- Stiffens one side of a telescopic tube at its mouth, where pads carry the next tube.
- Datum: middle of the mouth on that side; sizes run back along the tube.
- Tube: 80 mm square, 3.6 mm wall. Its mouth leans 30°, top further back.
- Closed boom: a larger tube's mouth, leaning the same way, is 125.7 mm behind. In front, a 10 mm head plate butts on the mouth; it lies 1 to 11 mm out from the tube's side.
- Lock pin: 12 mm, 37 mm behind, mid-height.
- Pad screws: two M5, 36 mm apart on a line parallel to the mouth, through the pin's centre.
- Cross plates above and below, 88 mm wide, close a collar with it.
- Loads: 1.75 kN from the pin; a share of 1.3 kN·m twist.
- 300 a year, outdoors.

A 3.6 mm wall alone is a poor seat for a pin, and the head plate would pass 1 mm outside it with nothing to butt on. I add 8 mm of S355, laser-cut and welded to the tube's side. The pin then bears on 11.6 mm: 1,750 / (12 × 11.6) = 13 MPa.

The plate is as high as the tube, 80 mm, so its edges meet the cross plates. Those reach only halfway over its thickness, which leaves a 4 mm step for the weld. Welded all round, the four plates make a closed ring that keeps the mouth square under twist.

Both ends are cut at 30°. The front end lies flush with the mouth and gives the head plate 7 mm of its thickness to butt on. The weld at this end is ground flush, or the head plate would stand off on the bead. The length is 118 mm, which fills the space but leaves 7.7 mm before the larger tube when the boom is shut. The pin's hole is 12.2 mm and the screws' holes are 5.5 mm. The shape is a parallelogram, so one blank turned over fits either side.

CAD program (OpenSCAD, mm):

```openscad
// Mouth plate. Its origin is in the middle of its thickness, 4 mm out from the tube's side; x runs back along the tube, y up.

$fn = 96;

SLANT = 30;
MIDDLE = [80, 3.6];
MOUTH_PLATE_L = 118;
MOUTH_PLATE_T = 8;
PAD_BACK = 37;
PAD_SCREW = 18;
SIDES = [-1, 1];
RAKE = tan(SLANT);

SIDE_PAD_SCREWS = [for (s = SIDES) [PAD_BACK + s * PAD_SCREW * sin(SLANT), s * PAD_SCREW * cos(SLANT)]];  // from the mouth
length = MOUTH_PLATE_L;
height = MIDDLE[0];
t = MOUTH_PLATE_T;
pin_hole = 12.2;
screw_hole = 5.5;
corner_r = 2;
eps = 0.1;

h = height / 2;

module outline() {
    offset(r = corner_r)
        offset(delta = -corner_r)
            polygon([
                [-h * RAKE, -h],
                [length - h * RAKE, -h],
                [length + h * RAKE, h],
                [h * RAKE, h]
            ]);
}

// Holes right through.
module holes(d, points) {
    for (p = points)
        translate(p)
            cylinder(d = d, h = t + 2 * eps, center = true);
}

module plate() {
    difference() {
        linear_extrude(height = t, center = true)
            outline();
        holes(pin_hole, [[PAD_BACK, 0]]);
        holes(screw_hole, SIDE_PAD_SCREWS);
    }
}

plate();
```
